On a belt-driven shaft, this ring fills the gap between a toothed section and a ball bearing, and keeps the belt from wandering off the teeth.

Requirements, with distances from the end of the teeth:
- the bearing's inner ring begins at 5.5 mm; its outside is 22.8 mm, and the outer ring must not be touched
- the shaft is 17 mm in diameter there
- the belt's edge can drift up to the end of the teeth; its back runs at a radius of 16.8 mm
- the housing's bore, 35 mm, stands still while the ring turns at up to 1,800 rpm
- pressing a pulley onto the shaft squeezes the ring with an estimated 7 kN
- 300 a year

Two jobs meet in one small turned ring of 6061-T6: a collar that carries the squeeze and a flange that guides the belt.

The collar is 22.5 mm outside, just under the inner ring, so it can't rub on the outer one. With a 17.1 mm bore its section is 168 mm², and 7 kN gives 42 MPa, low for this alloy. Its length is the full 5.5 mm gap.

The flange lies against the teeth. At 34 mm across it stands 0.2 mm above the belt's back and still clears the housing by 0.5 mm all round. It is 1.5 mm thick, which leaves 4 mm between it and the bearing. Its edge on the belt's side has a 0.3 mm chamfer.

The model, in CadQuery:

```python
"""Far spacer."""

import cadquery as cq

MAIN_W = 45
SIDE_PLAY = 1
MAIN_FACE = MAIN_W + 2 * SIDE_PLAY
BLOCK_W = 78
DRIVE_BEARING = (17, 35, 10, 22.8)  # 6003
COLLAR_D, GUIDE_FLANGE = 22.5, (34, 1.5)
FAR_BEARING_Y = BLOCK_W / 2 - DRIVE_BEARING[2]
FAR_SPACER = (COLLAR_D, DRIVE_BEARING[0] + 0.1, FAR_BEARING_Y - MAIN_FACE / 2)
EDGE = 0.3


def flanged_spacer(outside, bore, length):
    """It lies between the shaft's teeth and an inner ring, and guides the belt's edge."""
    collar = cq.Workplane("XY").circle(outside / 2).extrude(length)
    return (
        cq.Workplane("XY")
        .circle(GUIDE_FLANGE[0] / 2)
        .extrude(GUIDE_FLANGE[1])
        .faces("<Z")
        .edges()
        .chamfer(EDGE)
        .union(collar)
        .faces(">Z")
        .workplane(origin=(0, 0, length))
        .hole(bore)
    )


result = flanged_spacer(*FAR_SPACER)
```
